**Job:** close the top of a pedestal's steel tube and hold the levelling stud, which screws up and down through it.

- Datum: the tube's top end, on the axis. The tube is 48 mm outside and 43 mm inside, with a seam in the bore.
- The stud is M16 x 2, class 8.8, on the axis.
- A 24 mm hexagon nut is tightened on the upper face to lock the stud.
- The stud's hexagon head, inside the tube, stops against the lower face at the top of travel.
- Room: up to 10 mm above the datum and 12 mm below it; 70 mm across.
- Load: 22 kN down through the thread, or 4.45 kN acting 27 mm off the axis.
- The joint to the tube is permanent.
- Needed: 240,000 a year, for dry rooms.

A stud that is pushed sideways as well as down needs a long thread, about one diameter. A plain disc that thick would stand too high, so I put part of the length inside the tube: a 7 mm flange above and a 9 mm spigot below give 16 mm of thread. The cap's thread fills about 7/8 of the 16 mm cylinder on which it would strip, or 704 mm², so mean thread shear is 22,000 N / 704 mm² = 31 MPa.

The flange is 60 mm across and rests on the tube's end, with a 6 mm ledge outside for a fillet weld. The spigot is 40 mm, 1.5 mm clear of the bore all round, so the seam cannot push it off centre; the welding jig centres the cap. A 1 mm chamfer leads it in.

At this volume the stepped shape is cold formed in C10C, which flows and welds well, then pierced and tapped. Turning it would waste over half the bar along the spigot. The thread and nut seat are masked when the stand is powder coated.

CAD program (CadQuery, mm):

```python
"""Cap. Its origin is on the face that sits on the tube."""

import cadquery as cq

CAP_D, CAP_T, CAP_R = 60, 7, 2
SPIGOT_D, SPIGOT_L, SPIGOT_LEAD = 40, 9, 1  # clears the tube's seam; the welding jig centres the cap
STUD_D = 16

cap = cq.Workplane("XY").circle(CAP_D / 2).extrude(CAP_T).faces(">Z").edges().fillet(CAP_R)

spigot = (
    cq.Workplane("XY")
    .circle(SPIGOT_D / 2)
    .extrude(-SPIGOT_L)
    .faces("<Z")
    .edges()
    .chamfer(SPIGOT_LEAD)
)

result = cap.union(spigot).faces(">Z").workplane(origin=(0, 0, 0)).hole(STUD_D)
```
